Power enters one electrode bar of a plasma boat through this block. A furnace electrode, made to run in an 8 mm bore, slides in from the end by 20 mm and may arrive 4 mm off line.

The block is clamped between two plate tabs 24.3 mm apart, each with a contact area 38 mm wide and 33 mm high. Two 8 mm rods run from tab to tab, 10 mm below the top edge and 21 mm apart, centred on the width, and pull 310 N each. The electrode comes in square to them, along the 38 mm width. Its axis is 11.5 mm below the rods' plane and midway between the tabs.

It works at up to 600 °C in vacuum. One per boat, 1,000 boats a year.

The electrode has to find its way in and then fit closely. An 8 mm bore, 25 mm deep, leaves 5 mm beyond the electrode's tip. A 90° cone opens it to 18 mm and catches a rod up to 5 mm off line.

The cone is as wide as the block comfortably allows. It leaves 3.15 mm to each contact face and a 2.5 mm lip at the lower edge. Between the bore and the 8.4 mm rod holes above it, the wall is 11.5 − 4 − 4.2 = 3.3 mm.

The body is graphite, milled to 38 × 33 × 24.3 mm, and conducts straight to both tabs. Bore and cone are cut with stock tools from one side. The contact faces are ground parallel within 0.02 mm, so they bear fully on the tabs.

The part in build123d (millimetres):

```python
"""Upper socket block: origin in the rods' plane, midway between rods and tabs; x towards the electrode, y down, z along the rods."""

from build123d import *

PLATE_T = 2.3
GAP = 11
BAR_W = 38
BAR_H = 33
ROD_SPAN, ROD_IN = 21, 10
BLOCK_L = 2 * GAP + PLATE_T
SOCKET_MOUTH = 18
SOCKET_Y = 11.5
SOCKET_D, SOCKET_DEPTH, SOCKET_CONE = 8, 25, 90  # the clearance comes off the furnace's electrode rods
ROD_HOLE = 8.4


def make_contact_block(length=BLOCK_L):
    with BuildPart() as part:
        with BuildSketch():
            with Locations((0, BAR_H / 2 - ROD_IN)):
                Rectangle(BAR_W, BAR_H)
            with GridLocations(ROD_SPAN, 0, 2, 1):
                Circle(ROD_HOLE / 2, mode=Mode.SUBTRACT)
        extrude(amount=length / 2, both=True)
    return part.part


length = BLOCK_L
aside = 0

with BuildPart() as part:
    add(make_contact_block(length))
    with Locations(Plane.YZ.offset(BAR_W / 2) * Pos(SOCKET_Y, -aside)):
        CounterSinkHole(SOCKET_D / 2, SOCKET_MOUTH / 2, SOCKET_DEPTH, SOCKET_CONE)

result = part.part
```
